Design the carrier that holds a patient's foot on a leg exerciser and also ties the two sides of the calf frame together.

Datum is the ankle axis. On each side a flat steel quadrant stands with its inner face 116 mm from the middle. It has an M5 thread on the axis for an 8 mm shoulder screw with a 3.2 mm shoulder, and a curved slot, 7 mm wide at 25 mm radius, for locking the tilt by hand. The slot runs from 46 to 183 degrees, counted upward from the line to the knee. A sole plate and foot shell lie against your part on a plane 76 mm behind the axis. They are held by M4 screws on the centre line, 40 and 150 mm above it, put in from the foot's side only. The shell reaches 274 mm up.

Assume the whole leg, 132 N, pushing 200 mm above the axis. Weight matters. It gets wiped daily and touched. 600 a year.

Back, pivots and cross tie can be one folded piece: a flat back with an arm bent forward on each side. I cut it from 3 mm 5052 aluminium, which folds at a 4 mm inside radius without cracking and keeps the weight down.

The arms' outer faces are 232 mm apart and meet the quadrants. Each has an 8.2 mm hole for the shoulder screw, which leaves the arm 0.2 mm of float, and a pressed-in M6 stud 25 mm from the axis that passes through the slot to a hand knob.

The back is full width only where the arms leave it, from 20 to 95 mm up, and then narrows to 96 mm behind the foot. At the start of that narrow part, 120 mm up, the push gives 132 x 80 mm, or 10.6 N m, on 144 mm³: 73 MPa, against a yield near 190. Two 5.4 mm holes take clinch nuts, as screws come from one side. Tumbling breaks the edges before powder coating. The coat, about 0.08 mm a face, would cut the arms' float to 0.04 mm, so mask the 8.2 mm holes, a 15 mm circle round each on the inside, and the arms' outer faces within 36 mm of the axis, where the quadrants turn.

The model, in CadQuery:

```python
"""Foot bracket."""

import math
import cadquery as cq


def sin(angle):
    return math.sin(math.radians(angle))


def cos(angle):
    return math.cos(math.radians(angle))


FRAME_Y = 130  # both side frames, from the middle
CALF_SLOPE = 13.5
SOLE_LEAN = 6.5
CALF_L = 408
CALF_TRAVEL = (-30, 140)
CLINCH_HOLE = 5.4
CALF_END = 373
SLIDE_D = 16
SLIDE_PAST = 11
QUADRANT_T = 3
ARC_R = 25
STUD_ANGLE = 150
QUADRANT_WEB = (SLIDE_PAST + CALF_L - CALF_END + CALF_TRAVEL[0], 11, 3)  # the web that joins each quadrant to its tube: length, width, thickness
ANKLE_HOLE = 8.2
BRACKET_T, BRACKET_R, BRACKET_BACK = 3, 4, -79  # from the ankle's axis
BRACKET_Y = FRAME_Y - SLIDE_D / 2 - QUADRANT_WEB[2] - QUADRANT_T
BACK_W, BACK_Z, BACK_R, BACK_SHOULDER = 96, (-28, 236), 14, 120
ARM_ROOT, ARM_EDGE = (20, 95), [(-8, -20), (20, -4), (-14, 58)]
ANKLE_STUD = (ARC_R * cos(STUD_ANGLE - CALF_SLOPE + SOLE_LEAN), ARC_R * sin(STUD_ANGLE - CALF_SLOPE + SOLE_LEAN))
SHELL_SCREWS = (40, 150)


def channel(width, height, thickness, radius, length):
    """A U, by its outside sizes; the outside of its back lies on the YZ plane."""
    inside = (
        cq.Workplane("XY", origin=(thickness, 0, 0))
        .box(height, width - 2 * thickness, length, centered=(False, True, False))
        .edges("|Z and <X")
        .fillet(radius)
    )
    return (
        cq.Workplane("XY")
        .box(height, width, length, centered=(False, True, False))
        .edges("|Z and <X")
        .fillet(radius + thickness)
        .cut(inside)
    )


def bracket_back():
    """The foot bracket's back between its bends; y across, z along the sole."""
    edge = BRACKET_Y - BRACKET_R - BRACKET_T
    half = [(BACK_W / 2, BACK_Z[0]), (edge - 4, ARM_ROOT[0]), (edge, ARM_ROOT[0]), (edge, ARM_ROOT[1]), (edge - 4, ARM_ROOT[1]), (BACK_W / 2, BACK_SHOULDER), (BACK_W / 2, BACK_Z[1])]
    return (
        cq.Workplane("YZ", origin=(BRACKET_BACK, 0, 0))
        .polyline([*half, *((-y, z) for y, z in half[::-1])])
        .close()
        .extrude(BRACKET_T)
        .edges("|X")
        .filter(lambda e: abs(e.Center().y) < BACK_W / 2 + 1)
        .fillet(BACK_R)
    )


def bracket_arm():
    """One arm of the foot bracket beyond its bend, about the ankle's axis."""
    root = BRACKET_BACK + BRACKET_R + BRACKET_T
    return (
        cq.Workplane("XZ", origin=(0, BRACKET_Y, 0))
        .polyline([(root, ARM_ROOT[0]), (root + 4, ARM_ROOT[0]), *ARM_EDGE, (root + 4, ARM_ROOT[1]), (root, ARM_ROOT[1])])
        .close()
        .extrude(BRACKET_T)
        .edges("|Y")
        .filter(lambda e: e.Center().x > root + 5)
        .fillet(BACK_R)
    )


arm = bracket_arm()
bracket = (
    channel(2 * BRACKET_Y, BRACKET_R + BRACKET_T + 1, BRACKET_T, BRACKET_R, ARM_ROOT[1] - ARM_ROOT[0])
    .translate((BRACKET_BACK, 0, ARM_ROOT[0]))
    .union(bracket_back())
    .union(arm)
    .union(arm.mirror("XZ"))
)

ankle_holes = (
    cq.Workplane("XZ")
    .circle(ANKLE_HOLE / 2)
    .moveTo(*ANKLE_STUD)
    .circle(3)  # M6 clinch stud
    .extrude(BRACKET_Y + 1, both=True)
)
screw_holes = (
    cq.Workplane("YZ", origin=(BRACKET_BACK - 1, 0, 0))
    .pushPoints([(0, z) for z in SHELL_SCREWS])
    .circle(CLINCH_HOLE / 2)
    .extrude(BRACKET_T + 2)
)

result = bracket.cut(ankle_holes).cut(screw_holes)
```
